A patient belt crosses a treatment bed that rolls 20° to either side, and this part holds one end of the belt down on the flat top of the side beam. The belt is 80 mm wide and 2 mm thick, and the beam has two M5 threads 50 mm apart, centred on the belt's width. A 135 kg patient can slide against the belt with about 460 N across the bed; hands and sheets brush over the spot, it is wiped with disinfectant, and 240 are needed a year.

Webbing held by bare screw heads would tear at its holes, so a plate has to spread the grip over the full width. It is 80 mm long like the belt and 22 mm wide, and the screws sit at the beam's spacing of 50 mm.

Stainless 304 stands daily disinfectant without a coating that could chip. At 3 mm it stays stiff between the screws, yet stands little above the beam. Each screw sees 230 N across the bed, and 8 mm of metal remains beside its 5.5 mm hole.

Laser cutting gives outline and holes in one pass. The corners have 6 mm radii, and tumbling takes off the sharp edges that would catch skin or cloth.

The model, in OpenSCAD:

```openscad
// Belt plate.

$fn = 96;

BELT_W = 80;
CLEARANCE = 5.5;  // M5
SIDES = [-1, 1];
BELT_SCREW_XS = [for (s = SIDES) s * 25];
BELT_H = 22;
CORNER_R = 6;
THICKNESS = 3;
eps = 0.01;

module rounded_rectangle(w, h, r) {
    offset(r = r)
        square([w - 2 * r, h - 2 * r], center = true);
}

// A clearance hole through the plate.
module clear(d, depth) {
    translate([0, 0, -eps])
        cylinder(d = d, h = depth + 2 * eps);
}

module plate() {
    difference() {
        linear_extrude(height = THICKNESS)
            rounded_rectangle(BELT_W, BELT_H, CORNER_R);
        for (x = BELT_SCREW_XS)
            translate([x, 0, 0])
                clear(CLEARANCE, THICKNESS);
    }
}

plate();
```
